- The part is the ball half of a joint between a swinging link and a sliding stage. Any play shows up in the position of a precision tool.
- Datum: the ball's centre; the axis runs back toward the link.
- Socket: two bronze cones made for an 8 mm ball, held together by 15 N. The mouth on the link's side is 7.06 mm wide, 2 mm from the datum.
- Link: its front face lies 10 mm from the datum, with a plain 6 mm bore, 10 mm deep.
- Motion: the link tilts up to 32° from the socket's axis, in combined directions.
- Load: 240 N on the ball in any direction, when an operator pushes against a stop.
- 120 a year; greased, indoors.

Two demands pull against each other: the neck must be thin enough to tilt 32° in a narrow mouth, yet carry 240 N sideways.

A 3.6 mm neck can tilt about 34° before it touches the mouth's edge. At 4 mm it would touch at 31°, too soon. The neck stays straight for 5 mm from the ball's centre, then widens to the shank. There, 240 N x 5 mm / 4.58 mm³ = 262 MPa. That would bend a soft stainless such as 303, so I use 420, hardened to 50 HRC.

The stud is turned, hardened and then ground on the ball, since the ball's roundness decides how evenly the joint moves without play.

The shank is 5.97 mm, leaving 0.03 mm in the bore for retaining compound. Over about 180 mm², a 240 N pull loads the bond with only 1.3 MPa.

CAD program (FreeCAD, mm):

```python
"""Ball stud. z = 0 is the ball's centre; the neck and shank run toward the link along -z."""

import FreeCAD as App
import Part
from FreeCAD import Vector

GLUE_PLAY = 0.03
BALL_D = 8
BALL_NECK, BALL_SHANK, BALL_STUD_Z = 3.6, 6, (-20, -10, -5)  # the shank's end, the link's nose, the neck's start

(end, nose, neck), shank = BALL_STUD_Z, BALL_SHANK - GLUE_PLAY
stud = Part.makeCone(shank / 2 - 0.3, shank / 2, 0.3, Vector(0, 0, end))
stud = stud.multiFuse([
    Part.makeCylinder(shank / 2, nose - end - 0.3, Vector(0, 0, end + 0.3)),
    Part.makeCone(shank / 2, BALL_NECK / 2, neck - nose, Vector(0, 0, nose)),
    Part.makeCylinder(BALL_NECK / 2, -neck, Vector(0, 0, neck)),
    Part.makeSphere(BALL_D / 2),
])

result = stud.removeSplitter()
Part.show(result)
```
